- Middle body of a toy quadcopter; it carries four folding arms, battery and boards. 200,000 a year.
- Datum in mm: centre line x 0, ground z 0, nose −y.
- Front arms: vertical hinges (±22, −26), knuckle underside z 34.4, folding 110° rearward from 23° ahead of square.
- Rear arms: (±23, 42), z 11.2, folding 118° forward from 28° behind square.
- Knuckles: 11 across, bored 4.4; 1.7 mm screws from below. Their necks, 11.4 wide, need stops at both ends. Each rotor lifts 0.53 N, 75 mm out.
- Battery: 29 wide, underside z 15.2, enters at the tail, stops at y −12, latches at y 46.
- Battery plug: 16 wide, 4 high, middle z 26.2, from y −12 forward to −17; ears 1.2 thick, 19 across, middle y −14.1.
- Deck above it: underside z 29.4, screws (±7.5, −21.5).
- Belly: below z 13.8, screws (±12.6, −18 and 4).
- Lamp brow: ahead of y −56, screws (±24.3, −60.6).
- Rear arm springs: eyes 1.55 square, at (±15.6, 33 and 51), z 11.4.
- The seam to the upper shell is yours; the tail stands on the ground.

The arms sit at two heights, so the seam decides the tool. I step it from z 41.2 to 33 to 18. Each hinge pocket then opens upward, the arms drop in, and the ABS moulding needs no slides.

Walls are 1.2 mm with 1° of draft. The panels raised on the flanks stand out by another 1.2 mm; solid, they would be 2.4 mm thick, so they would sink and take four times as long to cool. I core them, and the small rib on each, to 1.2 mm from inside, open upward. They end at y −9, since a core further back would come out in the seam and take away the edge that the upper shell stands on. Each pocket follows the sweep of the arm's neck, so its two edges are the stops; 4 mm posts back the edges that would otherwise stand free. The knuckle rests on a 7 mm ring, 0.2 mm above the pocket's floor, so only the ring carries it. A 4.2 mm stub enters the bore for 3.6 mm, and the upper shell can supply the other half.

Ribs at y −7, 8 and 22 guide the battery with 0.4 mm a side, since their draft opens the gap toward the top, and carry the deck. A bulkhead stops the pack at y −12, and a window in the floor catches its latch. Two fins under the tail reach the ground, and pegs take the springs.

The part in FreeCAD (millimetres):

```python
"""Main shell."""

import math
import FreeCAD as App
import Part
from FreeCAD import Vector

WALL = 1.0
SHELL = 1.2
DRAFT = 1.0
PLAY = 0.2
SIDES = (1, -1)
SMALL, LARGE = 1.4, 1.7  # tapping screws
PILOT = {SMALL: 1.1, LARGE: 1.35}
CLEAR = {SMALL: 1.6, LARGE: 1.9}
WELL = {SMALL: 3.1, LARGE: 3.6}
FLANK_X = 17.6
BAY_Y, TAIL_Y = -39.6, 55  # back of the camera bay, and of the shells
BELLY_Z, FLOOR_Z, WAIST_Z, EAR_Z = 4.7, 13.8, 33, 18  # underside, and the seams above it
KEEL_X = 14.3
KEEL = [(0, BELLY_Z), (12, BELLY_Z), (47, 9.2), (58, 9.2)]  # y, z: it rises toward the tail
BELLY_END_Y, TONGUE_X, TONGUE_Y = 7.5, 6.5, 15
LAMP_X = 20
LAMP_Z = 41.2
BROW_Y = -56
SHOULDER_R = 9.6
BRIDGE = [(-61, 38), (-61, 45), (BROW_Y, 47), (BROW_Y, 35.3)]  # y, z: the web between the lamps
SHOULDER_PLAN = [(32, BROW_Y), (32, -31.9), (17, -4.2)]
EAR_PLAN = [(14, 26), (20.3, 27), (28.3, 35.8), (29.3, 45), (20.5, 54.6), (14, 54.6)]
EAR_LOW_Z = 6.2
EAR_CHINE_Z = 9.2
EAR_R = 5
SEAM = [(-90, LAMP_Z), (-5.2, LAMP_Z), (-4.4, WAIST_Z), (24.9, WAIST_Z), (25.7, EAR_Z), (90, EAR_Z)]  # y, z
PANEL = [(-33, 36), (-31.8, 14.3), (-14, 14.3), (-9.4, 18.7), (-9, 36)]  # y, z: raised on the flank, as far back as its core can open into the shoulder
PANEL_H = 1.2
FLANK_RIB_Y, FLANK_RIB_Z = -18.3, 22
SCOOP_X, SCOOP_Y, SCOOP_Z = (2.7, 10.5), (16.4, 36), 7.4  # two recesses under the tail
REAR_FOOT = (16.7, (30.5, 50), (35.8, 43))
FOOT_T = 2.2
BROW_SCREW, BROW_LUG_Z = (24.3, -60.6), 37.3
ARM_HALF = 5.7  # from here to PIVOT_JOINT_Z in the arm's own frame: rotor axis at the origin, x outward, z 0 the arm's underside
ROOT_Z = 4.4
HINGE_X = -74.5
HINGE_Y = 6
NECK_IN = [(-72.3, 10.7), (-62.5, ARM_HALF)]  # the edge that folds against the fuselage
NECK_OUT = [(-78, 2.2), (-66, -ARM_HALF)]
RAMP_X = (-54.3, -47)
PIVOT_D, PIVOT_JOINT_Z = 4.2, 8  # a stub from each shell; they butt at this height above the arm's z
FRONT = dict(hinge=(22, -26), z=30, sweep=-23, fold=110, hand=1)
REAR = dict(hinge=(23, 42), z=6.8, sweep=28, fold=118, hand=-1)
STOP_POSTS = [((20.6, -14.6), LAMP_Z), ((21, 30.4), EAR_Z), ((20.5, 51.3), EAR_Z)]  # place and top: they back the pockets' free edges
DETENT_SPAN = 18
DETENT_X = -7.4
DETENT_H = 3.5
PEG_D = 1.5
DETENT_EYE = 3.6
PACK_X, PACK_Y, PACK_Z = 14.5, (-12, 60.5), (15.2, 29.2)
LATCH_X = 5
BARB_Y = (43, 46)
PAD_Y = 50
PLUG_W, PLUG_H, PLUG_Z, PLUG_L, SOCKET_L = 16, 4, 26.2, 5, 6  # blade battery connector, pitch 2.5
PLUG_EAR = 1.5
PLUG_EAR_T = 1.2
EAR_BACK = (1.5, 1.3)
DECK_Z = 29.4
DECK_SCREW = (7.5, -21.5)
RAIL_X = (11.1, 12.5)
BOARD_T = 0.8
VIDEO_Z = 8.5
VIDEO_SCREWS = [(12.6, -18), (12.6, 4)]
BELLY_SEAT_Z = VIDEO_Z + BOARD_T + 1.4

XY = App.Placement()
XZ = App.Placement(Vector(0, 0, 0), App.Rotation(Vector(1, 0, 0), 90))  # normal -y
YZ = App.Placement(Vector(0, 0, 0), App.Rotation(Vector(1, 1, 1), 120))  # normal +x


def lean(depth, draft=DRAFT):
    return abs(depth) * math.tan(math.radians(draft))


def rect(x0, x1, y0, y1):
    return [(x0, y0), (x1, y0), (x1, y1), (x0, y1)]


def centred(x, y, w, h):
    return rect(x - w / 2, x + w / 2, y - h / 2, y + h / 2)


def sided(points, side):
    return [(side * x, y) for x, y in points]


def whole(half):
    return [*half, *sided(half, -1)[::-1]]


def inset(points, by):
    """The outline with every edge moved inward."""
    sense = math.copysign(1, sum(a[0] * b[1] - a[1] * b[0] for a, b in zip(points, [*points[1:], points[0]])))
    moved = []
    for a, b, c in zip([points[-1], *points], points, [*points[1:], points[0]]):
        m, n = (Vector(p[1] - q[1], q[0] - p[0], 0).normalize() * sense for p, q in ((a, b), (b, c)))
        corner = Vector(b[0], b[1], 0) + (m + n) * (by / (1 + m.dot(n)))
        moved.append((corner.x, corner.y))
    return moved


def sketch(points, at=0.0, r=0.0, on=XY, corners=()):
    """r rounds the corners of these numbers, or all."""
    spots = [on.multVec(Vector(x, y, at)) for x, y in points]
    if r <= 0:
        return Part.makePolygon([*spots, spots[0]])
    bends = []  # start, middle and end of each corner
    for k, spot in enumerate(spots):
        if corners and k not in corners:
            bends.append((spot, None, spot))
            continue
        back = (spots[k - 1] - spot).normalize()
        ahead = (spots[(k + 1) % len(spots)] - spot).normalize()
        half = back.getAngle(ahead) / 2
        reach = r / math.tan(half)
        middle = spot + (back + ahead).normalize() * (r / math.sin(half) - r)
        bends.append((spot + back * reach, middle, spot + ahead * reach))
    edges = []
    for (start, middle, end), following in zip(bends, [*bends[1:], bends[0]]):
        if middle is not None:
            edges.append(Part.Arc(start, middle, end).toShape())
        edges.append(Part.LineSegment(end, following[0]).toShape())
    return Part.Wire(edges)


def loft(wires):
    return Part.makeLoft(wires, True, True)


def joined(shapes):
    return shapes[0].multiFuse(shapes[1:])


def both_sides(shapes):
    half = joined(shapes)
    return [half, half.mirror(Vector(0, 0, 0), Vector(1, 0, 0))]


def pad(points, z0, z1, r=0.0, draft=DRAFT, on=XY):
    """The outline at z0, drawn to z1 and narrowing by the draft; r rounds its corners."""
    by = lean(z1 - z0, draft)
    if by:
        return loft([sketch(points, z0, r, on), sketch(inset(points, by), z1, r and r - by, on)])
    return Part.Face(sketch(points, z0, r, on)).extrude(on.Rotation.multVec(Vector(0, 0, z1 - z0)))


def post(at, d, z0, z1, draft=DRAFT, on=XY):
    """A round boss or hole of diameter d at z0, narrowing toward z1."""
    base = on.multVec(Vector(at[0], at[1], z0))
    way = on.Rotation.multVec(Vector(0, 0, math.copysign(1, z1 - z0)))
    length = abs(z1 - z0)
    if draft:
        return Part.makeCone(d / 2, d / 2 - lean(length, draft), length, base, way)
    return Part.makeCylinder(d / 2, length, base, way)


def stud(at, d, z0, z1, r):
    """A post whose end at z1 is rounded."""
    rounded = post(at, d, z0, z1)
    rim = [e for e in rounded.Edges if isinstance(e.Curve, Part.Circle) and abs(e.CenterOfMass.z - z1) < 1e-4]
    return rounded.makeFillet(r, rim)


def turned(points, at):
    """A profile of (radius, height), revolved about the vertical through a place."""
    solid = Part.Face(sketch(points, on=XZ)).revolve(Vector(0, 0, 0), Vector(0, 0, 1), 360)
    return solid.translated(Vector(at[0], at[1], 0))


def across(profile):
    """A side profile of (y, z) through the whole width."""
    return pad(profile, -100, 100, draft=0, on=YZ)


def along(rows):
    """A loft through (y, outline of x and z)."""
    return loft([sketch(points, -y, on=XZ) for y, points in rows])


def foot(x, root, tip, top):
    """A fin with rounded corners, whose sides flare into the underside."""
    flank = [(FOOT_T / 2 - 0.2, -1), (FOOT_T / 2, top - 1.4), (FOOT_T / 2 + 0.2, top - 0.6), (FOOT_T / 2 + 0.7, top)]
    side = sketch([(root[0], top), (tip[0], 0), (tip[1], 0), (root[1], top)], x - FOOT_T, 1.5, YZ, (1, 2))
    fin = Part.Face(side).extrude(Vector(2 * FOOT_T, 0, 0))
    return fin.common(pad([(x + u, z) for u, z in whole(flank)], -100, 100, draft=0, on=XZ))


def pocket(arm):
    """What a left arm's neck sweeps in plan; the two edges are its stops."""
    def laid(points, turn):
        swing = App.Rotation(Vector(0, 0, 1), turn)
        sweep = App.Rotation(Vector(0, 0, 1), arm["sweep"])
        spots = [swing.multVec(Vector(x - HINGE_X, y - HINGE_Y, 0)) for x, y in points]
        spots = [sweep.multVec(Vector(p.x, p.y * arm["hand"], 0)) + Vector(*arm["hinge"], 0) for p in spots]
        return [(p.x, p.y) for p in spots]

    reach = RAMP_X[0]
    edges = laid([*NECK_OUT, (reach, -ARM_HALF)], 0) + laid([(reach + 8, HINGE_Y)], arm["fold"] / 2) + laid([(reach, ARM_HALF), *NECK_IN[::-1]], arm["fold"])
    return inset(edges, -0.02)


def pocket_floor(arm):
    return arm["z"] + ROOT_Z - PLAY


def pivot_seat(arm):
    return pocket_floor(arm) - 0.8


def pivot_stub(arm, root):
    """One shell's half of the pivot, from that height of the arm to the joint."""
    joint = arm["z"] + PIVOT_JOINT_Z
    neck = joint + math.copysign(0.25, root - PIVOT_JOINT_Z)
    tip = PIVOT_D / 2 - lean(neck - arm["z"] - root, 0.7)
    return turned([(0, arm["z"] + root), (PIVOT_D / 2, arm["z"] + root), (tip, neck), (tip - 0.2, joint), (0, joint)], arm["hinge"])


def detent_z(arm):
    return arm["z"] + ROOT_Z + (WALL if arm is FRONT else PLAY)


def detent_pegs(arm, side):
    x, y = arm["hinge"]
    return [(side * (x + DETENT_X), y + end * DETENT_SPAN / 2) for end in SIDES]


def detent_rib(x, y):
    """A seat for a detent spring's eye, and the higher rib that backs it."""
    seat, top = detent_z(REAR), detent_z(REAR) + DETENT_H - 0.4
    rib = pad(rect(RAIL_X[1] - 0.5, x + DETENT_EYE / 2, y - 0.9, y + 0.9), EAR_LOW_Z, top, draft=0.5)
    low, high = (x - DETENT_EYE / 2 - lean(z - EAR_LOW_Z, 0.5) for z in (seat, top + 1))
    room = [(low, seat), (x + DETENT_EYE, seat), (x + DETENT_EYE, top + 1), (high, top + 1)]
    return rib.cut(pad(room, -y - 2, -y + 2, draft=0, on=XZ))


def above_seam():
    return [*SEAM, (90, 90), (-90, 90)]


def belly_plan():
    return whole([(30, -80), (30, BELLY_END_Y), (TONGUE_X + 1, BELLY_END_Y), (TONGUE_X, TONGUE_Y)])


def waist_plan(z, t, way):
    """The flanks and the tail at height z; they are widest at the waist seam, for the shell above (way 1) or below it (-1)."""
    by = t + way * lean(1) * (z - WAIST_Z)
    tail = TAIL_Y - t - way * lean(1) * (z - EAR_Z)
    return rect(by - FLANK_X, FLANK_X - by, BAY_Y + t - lean(1) * (z - FLOOR_Z) * (way < 0), tail)


def ear_plan(by, inner):
    """The bulge round a rear hinge, its outer edges moved in by one amount and its inner edge by another."""
    root = EAR_PLAN[0][0]
    return [(x + 1.2 * inner if x == root else u, v) for (x, _), (u, v) in zip(EAR_PLAN, inset(EAR_PLAN, by))]


def hull(t):
    top = LAMP_Z + 1 + t
    shoulders = [post((side * LAMP_X, LAMP_Z), 2 * (SHOULDER_R - t), -BROW_Y + 2, 0, 0, XZ) for side in SIDES]
    roof = BRIDGE[-1][1] + t
    shoulders.append(pad([(BROW_Y - 2, roof), (BAY_Y - 5 + t / 2, roof), (BAY_Y + 1.5 + t / 2, roof - 6.5), (BAY_Y + 1.5 + t / 2, top), (BROW_Y - 2, top)], -15.5 + t, 15.5 - t, draft=0, on=YZ))
    shoulders = joined(shoulders).common(pad(inset(whole(SHOULDER_PLAN), t - lean(top - LAMP_Z)), top, 20))

    skin = loft([sketch(waist_plan(z, t, -1), z) for z in (0, top)])
    skin = skin.common(along([(y if y else -60, whole([(KEEL_X - t / 3, z + t), (KEEL_X + 14.5 - t / 3, z + t + 10.5), (30, 60)])) for y, z in KEEL]))
    skin = skin.cut(pad(inset(belly_plan(), -t - 0.25), 0, FLOOR_Z + t))
    for side in SIDES:
        skin = skin.cut(pad(inset(sided(rect(*SCOOP_X, *SCOOP_Y), side), -t), 0, SCOOP_Z + t, draft=3))
        levels = ((3 + t / 2, EAR_LOW_Z + t), (t + lean(EAR_Z - EAR_CHINE_Z), EAR_CHINE_Z + t / 2), (t - lean(1 + t), EAR_Z + 1 + t))
        skin = skin.fuse(loft([sketch(sided(ear_plan(by, t + lean(1) * (EAR_Z - z)), side), z, EAR_R - by, corners=(2, 3)) for by, z in levels]))
    return skin.fuse(shoulders)


def plug_seat(way, play):
    """The room for the battery's plug (way -1) or socket (1), open upward; the ears lie in grooves, which take push and pull."""
    middle = PACK_Y[0] + way * (EAR_BACK[way > 0] + PLUG_EAR_T / 2)
    plans = (centred(0, PACK_Y[0], PLUG_W + play, 2 * SOCKET_L), centred(0, middle, PLUG_W + 2 * PLUG_EAR + 0.6, PLUG_EAR_T + play))
    return [pad(plan, PLUG_Z - PLUG_H / 2, DECK_Z + 1, draft=-0.5) for plan in plans]


def make_main_shell():
    mid_wall = hull(WALL / 2)
    notches = main_shell_notches()

    panels = joined([loft([sketch(inset(PANEL, by), side * x, on=YZ) for x, by in ((FLANK_X - 0.9, -0.7), (FLANK_X + PANEL_H + 0.3, 1.3))]) for side in SIDES])
    panels = panels.common(pad(rect(-FLANK_X - PANEL_H, FLANK_X + PANEL_H, -32.6, 40), WAIST_Z, FLOOR_Z + 0.1))
    panels = joined([panels] + [stud((side * (FLANK_X + 0.5), FLANK_RIB_Y), 3.4, WAIST_Z, FLANK_RIB_Z - 0.4, 0.9) for side in SIDES])

    # keep the wall even behind the panels and their ribs; they open upward into the shoulders
    deep = FLANK_X + PANEL_H - SHELL
    cores = joined([loft([sketch(inset(PANEL, by), side * x, on=YZ) for x, by in ((deep - 1.6, 0.8), (deep + 0.2, 1.8))]) for side in SIDES])
    cores = cores.common(pad(rect(-deep, deep, -40, 0), WAIST_Z + 1, FLOOR_Z))
    cores = joined([cores] + [pad(sided(rect(deep - 0.5, deep + 1, FLANK_RIB_Y - 0.6, FLANK_RIB_Y + 0.6), side), WAIST_Z + 1, FLANK_RIB_Z + 1) for side in SIDES])

    # the seats that the knuckles stand on
    pivots = [post(arm["hinge"], 7.2, pocket_floor(arm) - 6, arm["z"] + ROOT_Z) for arm in (FRONT, REAR)]
    for x, y in detent_pegs(REAR, 1):  # seats for the detent springs' eyes, and ribs that back them
        pivots.append(detent_rib(x, y))
    for y in (-7, 8, 22):  # ribs that guide the battery and carry the deck
        pivots.append(pad(rect(PACK_X + PLAY, FLANK_X + 0.5, y - 0.7, y + 0.7), BELLY_Z, DECK_Z, draft=0.5))
    pivots.append(pad(rect(*RAIL_X, 6, TAIL_Y - SHELL / 2), BELLY_Z, PACK_Z[0] - PLAY, draft=0.5))
    pivots = joined(pivots).common(mid_wall)

    stops = joined([post(at, 4, top - 12, top) for at, top in STOP_POSTS])
    stops = stops.common(mid_wall).cut(notches)

    fittings = [pivots, stops]
    for arm in (FRONT, REAR):
        fittings.append(pivot_stub(arm, ROOT_Z))
    fittings.append(foot(*REAR_FOOT, EAR_LOW_Z + 0.2))
    for at in detent_pegs(REAR, 1):
        fittings.append(post(at, PEG_D, detent_z(REAR), detent_z(REAR) + DETENT_H, 0.7))
    fittings.append(pad(centred(BROW_SCREW[0], BROW_SCREW[1] + 1.8, 3.4, 7), LAMP_Z, BROW_LUG_Z, 1.2))  # reaches into the brow
    fittings.append(post(DECK_SCREW, 3.8, FLOOR_Z + 0.5, DECK_Z))
    for at in VIDEO_SCREWS:  # wells for the screws into the belly
        fittings.append(post(at, 5.6, FLOOR_Z + 0.5, VIDEO_Z + BOARD_T))
    home, floor = PACK_Y[0], FLOOR_Z + 0.5
    fittings.append(pad([(home - 1, floor), (home + 9, floor), (home + 9, PACK_Z[0] - PLAY), (home + 6, PACK_Z[0]), (home - 1, PACK_Z[0])], *RAIL_X, draft=0, on=YZ))  # lifts the pack to its plug
    fittings.append(pad(rect(PLUG_W / 2 + 0.1, PLUG_W / 2 + PLUG_EAR + 0.2, home - PLUG_L - 0.5, home - 1), floor, DECK_Z, draft=0.5))  # takes an ear of the plug
    fittings = both_sides(fittings)
    fittings.append(pad(rect(-11, 11, PACK_Y[0] - 1.5, PACK_Y[0]), FLOOR_Z + 0.5, DECK_Z, draft=0.5))  # the battery stops on this bulkhead

    holes = []
    for arm in (FRONT, REAR):
        floor = pocket_floor(arm)
        holes.append(post(arm["hinge"], WELL[LARGE] + 0.15, floor - 6, pivot_seat(arm)))
        holes.append(post(arm["hinge"], CLEAR[LARGE], floor - 6, arm["z"] + PIVOT_JOINT_Z, 0))
    holes.append(post(BROW_SCREW, PILOT[SMALL], BROW_LUG_Z, LAMP_Z, 0))
    holes.append(post(DECK_SCREW, PILOT[SMALL], DECK_Z - 5, DECK_Z, 0))
    for at in VIDEO_SCREWS:
        holes.append(post(at, WELL[SMALL] + 0.2, FLOOR_Z + 2, BELLY_SEAT_Z))
        holes.append(post(at, CLEAR[SMALL], VIDEO_Z, FLOOR_Z, 0))
    holes = both_sides(holes)
    holes += plug_seat(-1, PLAY)
    holes.append(Part.Face(sketch(rect(-4, 4, BARB_Y[0] - 4, BARB_Y[1] + 0.1), 5, 3.5, corners=(0, 1))).extrude(Vector(0, 0, 7)))  # the latch catches here
    holes.append(pad(rect(4.5, 14, -37.5, -33), FLOOR_Z - 1, FLOOR_Z + 2, 1.5, 0))  # way for the video lead

    shell = hull(0).fuse(panels)
    shell = shell.cut(hull(SHELL))
    shell = shell.cut(cores)
    shell = shell.cut(across(above_seam()))
    shell = shell.cut(notches)
    shell = joined([shell, *fittings])
    shell = shell.cut(joined(holes))
    return shell.removeSplitter()


def main_shell_notches():
    notches = [pad(pocket(arm), pocket_floor(arm), pocket_floor(arm) + 12, draft=-0.6) for arm in (FRONT, REAR)]
    notches.append(pad(centred(16, BROW_Y, 4, 4), LAMP_Z + 1, LAMP_Z - 3))  # ways for the brow's leads
    notches = both_sides(notches)
    notches.append(pad(centred(0, BROW_Y, 4, 4), LAMP_Z + 1, LAMP_Z - 3))
    notches.append(pad(rect(-PACK_X - 0.4, PACK_X + 0.4, TAIL_Y - 3, 70), EAR_Z + 1, PACK_Z[0] - PLAY))  # the battery's way in
    notches.append(pad(rect(-LATCH_X - 0.5, LATCH_X + 0.5, PAD_Y - 0.5, 70), EAR_Z + 1, 5))
    return joined(notches)


result = make_main_shell()
Part.show(result)
```
